A hollow pivot is needed on one side of a robot's wrist. It bolts to a flat iron face with a 37 mm bore and six M4 threads on a 48 mm circle; measure from that face. Outside it, a lip seal for a 60 mm shaft sits from 2.5 to 9.5 mm and a 60 mm bearing from 10 to 23 mm, followed by a 0.5 mm shim. The bearing's radial load reaches about 2 kN. Through the pivot runs a 12 mm gear shaft in two 28 × 8 mm bearings, which start 16.5 mm inside the face and 13.5 mm outside it. The spacer between their inner rings is 22 mm long. A gear's teeth turn 30 mm outside the face. The rate is 1,500 a year, one to a robot.

Everything here is concentric, so the pivot is turned from C45 bar and only its screw holes are drilled on the mill.

A spigot 16.5 mm long enters the 37 mm bore with 0.04 mm of play and takes the side load off the small screws. Next comes one 60 mm land for both seal and bearing, 0.01 mm oversize to grip the inner ring. A 66 mm collar backs the shim.

The seal's lip can only come on over the land's inner edge, and a 0.5 mm chamfer there would be too small: it would start at 59 mm, about the width of the free lip, which could catch on it and be cut. This chamfer is therefore 2 mm deep and 4 mm long, so that it starts at 56 mm, with its edges rounded by 0.5 mm. It ends 4 mm from the iron face, and the lip runs on the full land, more than 6 mm from that face.

Inside, both small bearing seats are 28.02 mm, so the outer rings slide in, one from each end. The 24 mm step between them is 21.96 mm long, 0.04 mm less than the spacer, and the outer rings are never squeezed.

The six screws pass lengthways through the wall, with their heads sunk 4 mm. The outer end lies 26 mm from the face, 4 mm clear of the gear's teeth.

The part in CadQuery (millimetres):

```python
"""Trunnion. z = 0 is the spigot's inner end and z runs outward; the iron face lies at z = 16.5."""

import cadquery as cq

EDGE = 0.5
SLIP = 0.04
JOURNAL = 0.01
RING_PLAY = 0.02  # in the seat of an outer ring that slides
CLEAR = {3: 3.4, 4: 4.5, 5: 5.5, 6: 6.6, 8: 9, 10: 11, 12: 13.5, 16: 17.5, 20: 22}
SHIM = 0.5  # behind the mitre gear on the 12 mm shaft, and between the 60 mm bearing and the collar

B6001_OUTSIDE, B6001_WIDTH = 28, 8
B6912_BORE = 60
SHAFT_MITRE_BACK = 23  # measured from the apex
CROSS_SEAT = SHAFT_MITRE_BACK + SHIM
HEAD_NEAR = -40
GEAR_FLOOR = -63
CROSS_BORE = 37
CROSS_SPAN = 42.5
SPACER_LENGTH = 22
LIP_LEAD, LIP_LEAD_LENGTH, LIP_LEAD_ROUND = 2, 4, 0.5  # the chamfer over which the seal's lip comes onto the land: depth, length, radius of its edges

spigot = (CROSS_BORE - SLIP) / 2
land = (B6912_BORE + JOURNAL) / 2
collar = 66 / 2
face = -HEAD_NEAR - CROSS_SEAT
shoulder = SHIM - GEAR_FLOOR - CROSS_SEAT

seat = (B6001_OUTSIDE + RING_PLAY) / 2
waist = 24 / 2
seat_end = B6001_WIDTH
waist_end = B6001_WIDTH + SPACER_LENGTH - SLIP

outside = [
    (spigot - EDGE, 0),
    (spigot, EDGE),
    (spigot, face),
    (land - LIP_LEAD, face),
    (land, face + LIP_LEAD_LENGTH),
    (land, shoulder),
    (collar - EDGE, shoulder),
    (collar, shoulder + EDGE),
    (collar, CROSS_SPAN - EDGE),
    (collar - EDGE, CROSS_SPAN),
]
inside = [
    (seat + EDGE, 0),
    (seat, EDGE),
    (seat, seat_end),
    (waist + EDGE, seat_end),
    (waist, seat_end + EDGE),
    (waist, waist_end - EDGE),
    (waist + EDGE, waist_end),
    (seat, waist_end),
    (seat, CROSS_SPAN - EDGE),
    (seat + EDGE, CROSS_SPAN),
]

piece = (
    cq.Workplane("XZ")
    .polyline(outside + inside[::-1])
    .close()
    .revolve(360, (0, 0, 0), (0, 1, 0))
)

# the two edges of the lip's chamfer
piece = (
    piece.edges("%CIRCLE")
    .filter(lambda e: face - 0.1 < e.Center().z < face + LIP_LEAD_LENGTH + 0.1 and e.radius() > CROSS_BORE / 2)
    .fillet(LIP_LEAD_ROUND)
)

# screw holes and counterbores
result = (
    piece.faces(">Z")
    .workplane(origin=(0, 0, 0))
    .polarArray(48 / 2, 0, 360, 6)
    .cboreHole(CLEAR[4], 8, 4)
)
```
